- Crank of a fishing reel handle: it joins the reel's shaft to a winding knob and a 17 g balance weight.
- Datum: shaft axis, at the hub's outer face. Shaft 8 x 5 mm with flats along the arm, at most 0.15 mm play, under a nut.
- M2.5 lock screw 10 mm from the axis, weight side.
- Knob spindle at 55 mm, on a flat parallel to the hub and 3 mm nearer the reel: 10 mm collar outside, 5.1 mm knurled stud pressed through, end rolled to 6.6 mm behind.
- Weight at 44.5 mm the other way, on a flat 2 mm nearer the reel: same stud, 14 mm seat.
- Star wheel of 30 mm radius, 4 mm under the hub's underside; keep 2 mm clear.
- Load: 60 N along the spindle, or sideways 25 mm up it, without permanent bend.
- Salt water; black and light-looking.
- 30,000 a year.

Three parallel flats at different heights suggest one bent strip, and 30,000 a year pays for a progressive die. I use 6061-T6 aluminium, 3.5 mm thick, black anodised.

Both limbs bend 8° at 20 mm from the shaft, so the underside is 1.4 mm down at the star's edge and clears it by 2.6 mm. The inside bend radius is 28 mm, eight thicknesses, to spare the hard alloy.

The hub widens to 19 mm round the broached 8.1 x 5.1 mm drive hole. The ends are 12.6 mm eyes, which leave 3 mm of metal outside each rolled stud.

Two drilled holes give the light look. The larger, 28 mm from the spindle, leaves two 2.1 mm webs: 60 × 28 / (4.2 × 3.5² / 6) = 196 MPa, under the 240 MPa least yield. The hole's edge will see more, and a sideways load twists the webs, so the proof load needs a test.

The part in CadQuery (millimetres):

```python
"""Arm. Origin on the drive axis, in the hub's outer face."""

from math import radians, sqrt, tan
import cadquery as cq

CRANK_R, WEIGHT_R = 55, 44.5
ARM_T = 3.5
ARM_EDGE = 0.4  # rounding of the outer face's edge
HUB_W, HUB_HALF, HUB_R = 19.4, 17.5, 6
ROOT_W, KNOB_TIP_W, WEIGHT_TIP_W, NECK_R = 9.4, 8.6, 8, 3
EYE_D, EYE_HOLE = 12.6, 5  # round ends under knob and weight
DRIVE_D, DRIVE_AF = 8.1, 5.1  # fits the standard 8 x 5 mm reel drive shaft
RELIEF_L, RELIEF_DEPTH = 4, 0.55  # shallow arc in the middle of each flat
LOCK_X, LOCK_THREAD = -10, 2.5  # for the screw of the reel's lock plate
LIGHT_HOLES = [(27, 5), (36, 4)]  # place, diameter
BEND_X, BEND_ANGLE, BEND_R = 20, 8, 28  # both limbs are swept toward the reel
WEIGHT_SWEEP, KNOB_SWEEP = 2, 3  # each ends in a flat parallel to the hub
STAKE_H = 0.7
EDGE = 0.2  # chamfer on the outer mouths of the eye holes and light holes
ARM_Z = STAKE_H + KNOB_SWEEP + ARM_T  # height from the knob stud's rolled end to the hub's outer face; the outline is extruded this far both ways
WEIGHT_FOOT_X, KNOB_FOOT_X = (BEND_X + sweep / tan(radians(BEND_ANGLE)) for sweep in (WEIGHT_SWEEP, KNOB_SWEEP))  # the second bends


def arm_outline():
    """Diamond hub, two tapered limbs and two eyes."""
    half = [(-WEIGHT_R, WEIGHT_TIP_W / 2), (-HUB_HALF, ROOT_W / 2), (0, HUB_W / 2), (HUB_HALF, ROOT_W / 2), (CRANK_R, KNOB_TIP_W / 2)]
    eyes = cq.Workplane("XY").pushPoints([(-WEIGHT_R, 0), (CRANK_R, 0)]).circle(EYE_D / 2).extrude(ARM_Z, both=True)
    return (
        cq.Workplane("XY")
        .polyline([(x, -y) for x, y in half] + half[::-1])
        .close()
        .extrude(ARM_Z, both=True)
        .union(eyes)
        .edges("|Z")
        .filter(lambda edge: abs(edge.Center().x) > 1 and abs(edge.Center().y) > 1)
        .fillet(NECK_R)
        .edges("|Z")
        .filter(lambda edge: abs(edge.Center().x) < 1)
        .fillet(HUB_R)
    )


def drive_hole():
    """Round ends and two flats, which bear near their corners."""
    flat_x, flat_y = sqrt(DRIVE_D**2 - DRIVE_AF**2) / 2, DRIVE_AF / 2
    return (
        cq.Workplane("XY")
        .moveTo(-flat_x, flat_y)
        .lineTo(-RELIEF_L / 2, flat_y)
        .threePointArc((0, flat_y + RELIEF_DEPTH), (RELIEF_L / 2, flat_y))
        .lineTo(flat_x, flat_y)
        .threePointArc((DRIVE_D / 2, 0), (flat_x, -flat_y))
        .lineTo(RELIEF_L / 2, -flat_y)
        .threePointArc((0, -flat_y - RELIEF_DEPTH), (-RELIEF_L / 2, -flat_y))
        .lineTo(-flat_x, -flat_y)
        .threePointArc((-DRIVE_D / 2, 0), (-flat_x, flat_y))
        .close()
        .extrude(ARM_T, both=True)
    )


def on_limb(x):
    """A place on the outer face of the knob's sloping limb, square to it."""
    return (
        cq.Location((BEND_X, 0, -ARM_T / 2))
        * cq.Location((0, 0, 0), (0, 1, 0), BEND_ANGLE)
        * cq.Location((x - BEND_X, 0, ARM_T / 2))
    )


middle = [(CRANK_R + EYE_D, -KNOB_SWEEP), (KNOB_FOOT_X, -KNOB_SWEEP), (BEND_X, 0),
          (-BEND_X, 0), (-WEIGHT_FOOT_X, -WEIGHT_SWEEP), (-WEIGHT_R - EYE_D, -WEIGHT_SWEEP)]
spine = cq.Wire.makePolygon([cq.Vector(x, 0, z - ARM_T / 2) for x, z in middle]).fillet(BEND_R + ARM_T / 2)

arm = (
    cq.Workplane("XZ")
    .add(spine)
    .toPending()
    .offset2D(ARM_T / 2)
    .extrude(HUB_W, both=True)
    .intersect(arm_outline())
)
# the rim of the outer face, without the lines across it at the bends
arm = (
    arm.faces()
    .filter(lambda face: face.normalAt().z > 0.5)
    .edges("not |Y")
    .fillet(ARM_EDGE)
)
arm = arm.cut(drive_hole())
for x, z in [(-WEIGHT_R, -WEIGHT_SWEEP), (CRANK_R, -KNOB_SWEEP)]:
    arm = arm.copyWorkplane(cq.Workplane("XY", origin=(x, 0, z))).cskHole(EYE_HOLE, EYE_HOLE + 2 * EDGE, 90)
arm = arm.copyWorkplane(cq.Workplane("XY", origin=(LOCK_X, 0, 0))).hole(LOCK_THREAD)
for x, d in LIGHT_HOLES:
    arm = arm.copyWorkplane(cq.Workplane(cq.Plane(on_limb(x)))).cskHole(d, d + 2 * EDGE, 90)

result = arm
```
